- Upright in the leg of a laser cutter's slower gantry. Two stand in each leg, square to the travel, and carry the beam.
- Datum: inner edge of the foot plate, on its top. The foot is 351 mm wide; covers stand flush with both its edges.
- A steel bar for the beam lies 221.4 mm above the datum, 38 mm wide along the travel.
- A distance sensor, M12, looks along the travel 53 mm from the datum edge and 21.5 mm up.
- Worst load on each: 850 N along the travel, top and bottom held square.
- The gantry is moved by its own drives, so mass counts.
- 240 a year.

The load bends this plate across its thin side, like a leaf spring held at both ends. The moment is then greatest at top and bottom and nil at half height. So metal can be saved in the middle and nowhere else.

I laser-cut it from 6.35 mm S235, 331 mm wide, which leaves 8 and 12 mm at the edges for welds and covers. A window of 211 x 110 mm with 30 mm corners sits at mid-height. It takes 1.1 kg out of 3.6 kg and costs about a fifth of the stiffness.

At the foot the stress is 850 x 110.7 / 2224 = 42 MPa. At the window's edge it is 850 x 55 / 806 = 58 MPa. The top sways about 0.6 mm under this peak, which a slow gantry reaches at most in a hard stop.

The sensor's hole is 12.5 mm. A 12 mm hole is the size of the sensor's own thread and would leave no play for cutting or paint. A nut on each side holds the sensor. All four plates have the hole, so they are alike.

The model, in CadQuery:

```python
"""Leg web.

x runs across the gantry, y along its travel, z up from the floor. The brief's datum lies at x = 897, z = 674.55,
and the middle of the plate's thickness at y = 0.
"""

import cadquery as cq

QUARTER = 6.35
PLATE = 19.05

GUIDE_25_TOP = 40
FACING = 1.5
RAIL_SEAT = 617
FOOT_Z = RAIL_SEAT + GUIDE_25_TOP - FACING
FOOT_TOP = FOOT_Z + PLATE
LEG_X = (897, 1248)
SIGHT_X, SIGHT_Z = 950, 696  # the distance sensor's axis
DECK_BEAM_Z = 915


def slab(xs, zs, thickness):
    """A rectangular plate, centred on y = 0."""
    return (
        cq.Workplane("XZ")
        .moveTo(sum(xs) / 2, sum(zs) / 2)
        .rect(xs[1] - xs[0], zs[1] - zs[0])
        .extrude(thickness / 2, both=True)
    )


window = slab(
    (LEG_X[0] + 70, LEG_X[1] - 70), (FOOT_TOP + 55, DECK_BEAM_Z - 75), 2 * QUARTER
).edges("|Y").fillet(30)

sight = (
    cq.Workplane("XZ")
    .moveTo(SIGHT_X, SIGHT_Z)
    .circle(12.5 / 2)  # clears the sensor's M12 thread
    .extrude(QUARTER, both=True)
)

web = (
    slab((LEG_X[0] + 8, LEG_X[1] - 12), (FOOT_TOP, DECK_BEAM_Z - PLATE), QUARTER)
    .cut(window)
    .cut(sight)
)

result = web
```
